Each stator tooth needs an insulating end piece that shapes the coil where it turns round the core. One design serves both ends: 1.44 million a year.

Heights are from the core's end, radii from the motor's axis.
- Tooth: 6 mm wide, shoe back at 24.1 mm, root at 34.55 mm, a 1.6 mm hole at 35.0 mm. Teeth are 30° apart, with 2.4 mm between their shoes, and the core hinges open between them.
- Each tooth's back has a groove 2.2 mm wide, its floor at 36.9 mm. Keep it open past the end piece: the winder's jaws grip there, and the core slides into the frame over a 2 mm key pin.
- Film liners, 0.25 mm thick, cover the tooth's sides and stand 2.0 mm past the core.
- Coil: 0.95 mm wire at 0.98 mm pitch, four layers.
- Two 0.8 mm square pins, at 35.7 mm and 2.87 mm either side of the middle, take the wire's ends at one end of the core.
- A circuit board rests 7.3 mm up, and is soldered to the pins.
- Keep between a 46 mm mandrel and the frame's bore, which is 76 mm at the pins' end and 75 mm at the other. At that other end the flange's spigot, 71 mm inside, comes within 4.8 mm of the core, and a bearing 47 mm across within 6.8 mm. Everything is potted afterwards.

The piece meets solder heat beside thin walls, so it is PPS with 40% glass, injection moulded.

A foot 2.2 mm high continues the tooth's outline. The liners lap it, and ledges above stop them from sliding. Across the tooth runs a saddle 2.8 mm high with rounded edges, so the wire doesn't bend over steel.

The inner cheek is 6 mm high, just above the third layer at 5.7 mm; the fourth layer starts farther out. A 4 mm wall holds the coil on the outside. The fourth layer tops out at 6.7 mm, so a narrow seat at 7.3 mm keeps the board clear of it.

A peg in the tooth's hole and two nibs beside the shoe locate the piece. It is gated at the peg's tip, where the stub hangs free in the hole. The pins' holes are 1.05 mm round: a 0.8 mm square is 1.13 mm across its corners, so the corners bite. Sides stop 0.3 mm short of the slot's middle.

The part in CadQuery (millimetres):

```python
"""Bobbin. The end of one tooth: a foot with the tooth's outline, which the liners lap, and on it saddle, cheek and wall."""

import math
import cadquery as cq

FLANGE = 80
FRAME_BORE = 76
TEETH = 12
TOOTH_W = 6
TOOTH_NECK = 24.1  # from the axis to the back of a tooth's shoe
TOOTH_ROOT = 34.55
ROOT_SLOPE = 10
SLOT_MOUTH = 2.4
SLOT_CORNER = 0.5
BACK_GROOVE = (2.2, 36.9)  # wide, floor from the axis; for the winder's jaws, the key pin and the resin
STACKING_CIRCLE = 70
STACKING_HOLE = 1.6
LINER_T = 0.25
LINER_LAP = 2  # past each end of the core, over the bobbins
WIRE = 0.95  # over its enamel
WIRE_PITCH = 0.98
LAYERS = 4
BOBBIN_D = 74.4
BOBBIN_FOOT = LINER_LAP + 0.2  # ledges above it keep the liners from sliding
BOBBIN_WALL_H = 4
BOBBIN_H = 7.3
BOBBIN_GAP = 0.3  # from the middle of the slot
SADDLE_H = 2.8
CHEEK = (23.15, 6)  # from the axis, high
BOBBIN_PEG_L = 1.4  # in the stacking hole
NIB = 1  # down beside the tooth's shoe
BOARD_SEAT = (1, 2.4)
TERMINAL_SQUARE = 0.8
TERMINAL_DEEP = 2.5
TERMINAL_OUT = 35.7
TERMINAL_HOLE = 1.05  # the pin's corners bite into it


def slope(angle):
    return math.tan(math.radians(angle))


HALF_SLOT = 180 / TEETH
LAYER_SIDE = [TOOTH_W / 2 + LINER_T + (k + 0.5) * WIRE_PITCH for k in range(LAYERS)]
WIRE_TO_PIN = (WIRE + TERMINAL_SQUARE) / 2
COIL_PINS = [(TERMINAL_OUT, side * (LAYER_SIDE[0] - WIRE_TO_PIN)) for side in (-1, 1)]  # start, finish


def beside_slot(x, gap):
    """The point at x along the tooth on X that lies a gap short of the middle of the slot."""
    return (x, x * slope(HALF_SLOT) - gap / math.cos(math.radians(HALF_SLOT)))


def root_corner(inset=0):
    return (TOOTH_ROOT - inset * (slope(ROOT_SLOPE) + 1 / math.cos(math.radians(ROOT_SLOPE))), TOOTH_W / 2 + inset)


def root_end(inset, gap):
    """Where the tooth's sloping root comes within a gap of the middle of the slot."""
    x, y = root_corner(inset)
    return beside_slot((x + (y - beside_slot(0, gap)[1]) * slope(ROOT_SLOPE)) / (1 + slope(HALF_SLOT) * slope(ROOT_SLOPE)), gap)


def mirrored(half):
    return [*half[::-1], *[(x, -y) for x, y in half]]


def back_groove():
    wide, floor = BACK_GROOVE
    return (
        cq.Workplane("XY")
        .box(FRAME_BORE / 2 + 0.5 - floor, wide, 2 * BOBBIN_H, centered=(False, True, True))
        .edges("|Z and <X")
        .fillet(0.2)
        .translate((floor, 0, 0))
    )


BOARD_SEAT_OUT = root_corner(LINER_T)[0] + 0.1 + BOARD_SEAT[0] / 2

inner, rim = beside_slot(CHEEK[0], BOBBIN_GAP), beside_slot(FLANGE / 2, BOBBIN_GAP)
foot_outline = mirrored([inner, beside_slot(TOOTH_NECK, BOBBIN_GAP), (TOOTH_NECK, TOOTH_W / 2), root_corner(), root_end(0, BOBBIN_GAP), rim])
cheek_outline = mirrored([inner, beside_slot(TOOTH_NECK + LINER_T, BOBBIN_GAP)])
wall_outline = mirrored([root_corner(LINER_T), root_end(LINER_T, BOBBIN_GAP), rim])
nib = [beside_slot(x, gap) for x, gap in ((CHEEK[0], SLOT_MOUTH / 2 - 0.05), (TOOTH_NECK, SLOT_MOUTH / 2 - 0.05), (TOOTH_NECK, BOBBIN_GAP), (CHEEK[0], BOBBIN_GAP))]
ledge = cq.Plane.XY(origin=(0, 0, BOBBIN_FOOT))

wall = (
    cq.Workplane(ledge)
    .polyline(wall_outline)
    .close()
    .extrude(BOBBIN_WALL_H - BOBBIN_FOOT)
    .faces(">Z")
    .edges()
    .filter(lambda e: e.Center().x < TOOTH_ROOT)
    .chamfer(0.75)  # the coil's start bends over it
)
foot = (
    cq.Workplane("XY")
    .polyline(foot_outline)
    .close()
    .extrude(BOBBIN_FOOT)
    .edges("|Z")
    .filter(lambda e: abs(e.Center().y) < TOOTH_W / 2 + 0.1)
    .fillet(SLOT_CORNER)
)
saddle = (
    cq.Workplane("XY")
    .box(TOOTH_ROOT - TOOTH_NECK, TOOTH_W, SADDLE_H, centered=(False, True, False))
    .edges("|X and >Z")
    .fillet(0.6)
    .translate((TOOTH_NECK, 0, 0))
)
cheek = cq.Workplane(ledge).polyline(cheek_outline).close().extrude(CHEEK[1] - BOBBIN_FOOT, taper=1)
seat = cq.Workplane(ledge).center(BOARD_SEAT_OUT, 0).rect(*BOARD_SEAT).extrude(BOBBIN_H - BOBBIN_FOOT, taper=0.75)
peg = cq.Solid.makeCone(
    STACKING_HOLE / 2 - 0.2,
    STACKING_HOLE / 2 - 0.05,
    BOBBIN_PEG_L,
    pnt=cq.Vector(STACKING_CIRCLE / 2, 0, -BOBBIN_PEG_L),
)

bobbin = (
    wall.union(foot)
    .intersect(cq.Workplane("XY").circle(BOBBIN_D / 2).extrude(BOBBIN_H))
    .cut(back_groove())
    .union(saddle)
    .union(cheek)
    .union(seat)
)
for side in (1, -1):
    bobbin = bobbin.union(cq.Workplane("XY").polyline([(x, side * y) for x, y in nib]).close().extrude(-NIB))
bobbin = bobbin.union(cq.Workplane(obj=peg))
bobbin = bobbin.cut(
    cq.Workplane("XY", origin=(0, 0, BOBBIN_WALL_H))
    .pushPoints(COIL_PINS)
    .circle(TERMINAL_HOLE / 2)
    .extrude(-TERMINAL_DEEP)
)

result = bobbin
```
